- Closes the gap through which a spanner reaches the screws between two robot links. It comes off by hand.
- Place A, three per arm: on a fixed steel ring 68 mm across, in a gap 4 mm wide between a fixed housing and a plastic seal ring. The band must press the seal ring lightly against a flange that turns at up to 180°/s.
- Place B, two per arm: in a 4 mm gap between two fixed shoulders, over ten screws whose washers touch a 68 mm circle.
- Housings beside it are 75 mm across; it may stand up to 1 mm proud.
- Must pass over 75 mm when fitted.
- Dust, splashes, traces of grease; IP54.
- 10,000 a year.

A band that comes off by hand and still seals has to be elastic, and NBR withstands grease. It is moulded with a 66 mm bore and stretches 3% onto the 68 mm seat, enough to stay put. Passing over 75 mm takes 14%, which is easy for rubber.

The body is 3.7 mm wide in a 4 mm gap. On one side stands a bead 0.8 mm high, which is squeezed by 0.5 mm. If the whole side were squeezed, it would press the seal ring hard and add drag; a narrow bead yields softly and still seals all round.

The section is 4 mm thick radially. Once stretched, the band stands about 0.4 mm proud of the housings.

The same piece serves both places, so one mould makes all 10,000. The section has no undercut along the axis, and a two-part press mould is enough.

The model, in FreeCAD:

```python
"""Wrist band."""

import FreeCAD as App
import Part
from FreeCAD import Vector

BAND_STRETCH = 1  # the band's radius is moulded so much smaller than its seat's
BAND_BEAD, BAND_SQUEEZE = 0.8, 0.5  # the bead on its side presses the sliding ring onto the flange

# Housing and cap
nose_r = 37.5  # nose and side branch
gap = 11  # black, between two housings
# Keyhole coupling
recess = 4
flange_t = 5.5
ring_w = 5.5
band_w = recess + gap - flange_t - ring_w
band_r = nose_r - 0.5  # the band, and the flange's lip
# Output bearing
bore_r = 34


def section(points):
    """Half the section of a round piece, to be revolved about z."""
    corners = [Vector(r, 0, z) for r, z in points]
    return Part.Face(Part.makePolygon(corners + corners[:1]))


def band_profile():
    """As moulded. It is stretched onto the output bearing, and squeezed between the nose and the sliding ring, which lies at z = 0."""
    inner, crest, side = bore_r - BAND_STRETCH, band_r - 1.5, BAND_BEAD - BAND_SQUEEZE
    bead = [(crest - BAND_BEAD, side), (crest - BAND_BEAD / 3, -BAND_SQUEEZE), (crest + BAND_BEAD / 3, -BAND_SQUEEZE), (crest + BAND_BEAD, side)]
    return [(inner, side), *bead, (band_r, side), (band_r, band_w), (inner, band_w)]


result = section(band_profile()).revolve(Vector(0, 0, 0), Vector(0, 0, 1), 360)
Part.show(result)
```
